Grip in a prosthetic hand comes from soft covers on the fingertips. This one fits three of the five digits and also closes the recess of a cord adjuster, so a fitter has to take it off and put it back without tools.
- Core that it covers: hard nylon, round, 11.5 mm across at the root and 0.6 mm less toward its domed tip, 28 mm long. It has two round grooves, 0.6 mm deep, at 3.5 and 16 mm from the root.
- Neighbouring fingers are 19.5 mm apart, centre to centre, and must not rub.
- It helps hold a 10 N object between two such tips, wet or dry.
- It must stay on when a wet object is pulled from the grip.
- Sweat, soap and sunlight.
- 360 a year.

The cap needs friction, stretch and resistance to soap and sun, which points to silicone. It is compression moulded; the mould is simple, and the piece stretches off its core pin.

The wall is 2 mm, so the cap is 15.5 mm across and 30 mm long. That leaves 4 mm between neighbours at a 19.5 mm pitch. The end is a full dome, so that any side of the tip can grip.

Two inner beads, 0.6 mm high with a 1.2 mm radius, drop into the core's grooves and hold the cap on without glue. At the first bead the opening is about 10.2 mm. It has to stretch some 12% over the 11.5 mm core, which fingers can manage. The outer edge at the mouth is rounded to 1.2 mm, so that it does not catch and roll up in use.

The part in CadQuery (millimetres):

```python
"""Cap."""

import math
import cadquery as cq

CAP_USUAL = (15.5, 30)
CAP_TAPER, CAP_LIP = 0.3, 1.2
CAP_WALL, BEADS, BEAD_R, BEAD_H = 2, (3.5, 16), 1.2, 0.6


def thimble(d, length):
    """A cap or its core: a slight cone with a round end, along Z."""
    tip = d / 2 - CAP_TAPER
    mid = tip * math.sqrt(0.5)
    return (
        cq.Workplane("XZ")
        .lineTo(d / 2, 0)
        .lineTo(tip, length - tip)
        .threePointArc((mid, length - tip + mid), (0, length))
        .close()
        .revolve(360, (0, 0, 0), (0, 1, 0))
    )


def cap_core(d, length):
    """What fills a cap, with the grooves for its beads, along Z."""
    beads = (
        cq.Workplane("XZ")
        .pushPoints([(d / 2 - CAP_WALL - CAP_TAPER * at / length + BEAD_R - BEAD_H, at) for at in BEADS])
        .circle(BEAD_R)
        .revolve(360, (0, 0, 0), (0, 1, 0))
    )
    return thimble(d - 2 * CAP_WALL, length - CAP_WALL).cut(beads)


size = CAP_USUAL

cap = thimble(*size).faces("<Z").edges().fillet(CAP_LIP).cut(cap_core(*size))

result = cap
```
